- Carries a welding torch hose in front of a robot's elbow and gives way when the arm jerks.
- Datum: the rod's foot, at the bottom of a 6.1 mm hole, 16 mm deep. Z runs out of the hole, which points forward and 18° down; X is the upward side, Y across.
- An M5 set screw presses from the +Y side, 8 mm from the foot.
- The hose passes through X 153, Y 22, Z 316, leaning 33° from Z toward X. It is 34 mm thick and must slide.
- The hose's end connector, 54 mm across, has to pass through the hold.
- Load: 10 N of hose weight, three times that in a jerk.
- 800 a year; spatter possible.

Yielding and springing back is the job, so it is one piece of 6 mm spring steel wire, bent on a wire bender and blackened.

An 18 mm foot stands in the hole. A 33° bend then brings the 315 mm leg parallel to the hose, and a square bend turns the wire across it. The end curls round the hose in a loop of 32 mm radius at the wire's centre. That leaves at least 58 mm inside, so the 54 mm connector goes through. The free end stops about 16 mm short of the wire, too narrow for the hose to jump out.

At the mouth of the hole the lever to the hose is 333 mm. The stress is 10 × 333 / 21.2 = 157 MPa, and about 470 in a jerk, which spring steel takes. A flat, ground 0.5 mm deep and 8 mm long at the set screw, stops the rod from turning.

CAD program (build123d, mm):

```python
"""Support rod."""

import math
from build123d import *

WAYS = {"+X": ((1, 0, 0), (0, 1, 0)), "-X": ((-1, 0, 0), (0, 1, 0)), "+Y": ((0, 1, 0), (1, 0, 0)),
        "-Y": ((0, -1, 0), (1, 0, 0)), "+Z": ((0, 0, 1), (1, 0, 0)), "-Z": ((0, 0, -1), (1, 0, 0))}


def at(way, x=0, y=0, z=0):
    """A place whose Z points that way."""
    return Location(Plane((x, y, z), x_dir=WAYS[way][1], z_dir=WAYS[way][0]))


def polar(radius, angle, centre=(0, 0)):
    return centre[0] + radius * math.cos(math.radians(angle)), centre[1] + radius * math.sin(math.radians(angle))


def rounded(corners, radius=0):
    """An anticlockwise polygon (x, y[, radius]) as the circles that its outline runs round; hollow corners count negative."""
    circles = []
    for before, corner, after in zip(corners[-1:] + corners[:-1], corners, corners[1:] + corners[:1]):
        r, here = corner[2] if len(corner) > 2 else radius, Vector(corner[:2])
        a, b = (Vector(before[:2]) - here).normalized(), (Vector(after[:2]) - here).normalized()
        centre = here + (a + b) * (r / abs(b.cross(a).Z)) if r else here
        circles.append((centre.X, centre.Y, math.copysign(r, b.cross(a).Z)))
    return circles


def oblong(x0, x1, y0, y1, radius=0):
    return rounded([(x0, y0), (x1, y0), (x1, y1), (x0, y1)], radius)


def sketch(circles, axis="Z", level=0, inset=0):
    """The face inside a belt laid anticlockwise round circles (u, v, radius), square to an axis."""
    def spot(u, v):
        return {"X": (level, u, v), "Y": (u, level, v), "Z": (u, v, level)}[axis]

    circles = [(u, v, r - inset) for u, v, r in circles]
    if len(circles) == 1:
        return Face(Wire.make_circle(circles[0][2], Plane(at("+" + axis, *spot(*circles[0][:2])) * Rot(0, 0, 200))))
    pairs = list(zip(circles, circles[1:] + circles[:1]))
    out = [math.degrees(math.atan2(b[1] - a[1], b[0] - a[0]) - math.acos((a[2] - b[2]) / math.dist(a[:2], b[:2]))) for a, b in pairs]
    edges = []
    for k, (a, b) in enumerate(pairs):
        if abs(a[2]) > 1e-6:
            turn = (out[k] - out[k - 1]) % 360 - 360 * (a[2] < 0)
            edges.append(Edge.make_three_point_arc(*(spot(*polar(a[2], out[k - 1] + turn * t, a)) for t in (0, 0.5, 1))))
        ends = polar(a[2], out[k], a), polar(b[2], out[k], b)
        if math.dist(*ends) > 1e-5:
            edges.append(Edge.make_line(*(spot(*end) for end in ends)))
    return Face(Wire(edges))


def prism(circles, axis, start, end, mode=Mode.ADD):
    return extrude(sketch(circles, axis, start), end - start, dir=WAYS["+" + axis][0], mode=mode)


ROD_D = 6
ROD_BENDS = [(18, 0, 33, 12), (315, 90, 90, 12), (12, 90, 180, 32), (4, 0, 120, 32)]  # feed, turn, bend, radius
ROD_FLAT_Y, ROD_FLAT_Z = 2.5, (4, 12)  # ground, for the set screw


def rod_path():
    """The rod starts along +Z and bends toward +X. Gives its edges and the place in the middle of its loop."""
    here, edges = Location(), []
    for feed, turn, angle, radius in ROD_BENDS:
        edges.append(Edge.make_line(here.position, (here * Pos(0, 0, feed)).position))
        centre = here * Pos(0, 0, feed) * Rot(0, 0, turn) * Pos(radius, 0, 0)
        edges.append(Edge.make_three_point_arc(*((centre * Rot(0, angle * t, 0) * Pos(-radius, 0, 0)).position for t in (0, 0.5, 1))))
        here = centre * Rot(0, angle, 0) * Pos(-radius, 0, 0)
    return edges, centre


with BuildPart() as part:
    sweep(sketch([(0, 0, ROD_D / 2)]), Wire(rod_path()[0]))
    prism(oblong(-ROD_D, ROD_D, ROD_FLAT_Y, ROD_D), "Z", *ROD_FLAT_Z, Mode.SUBTRACT)

result = part.part
```
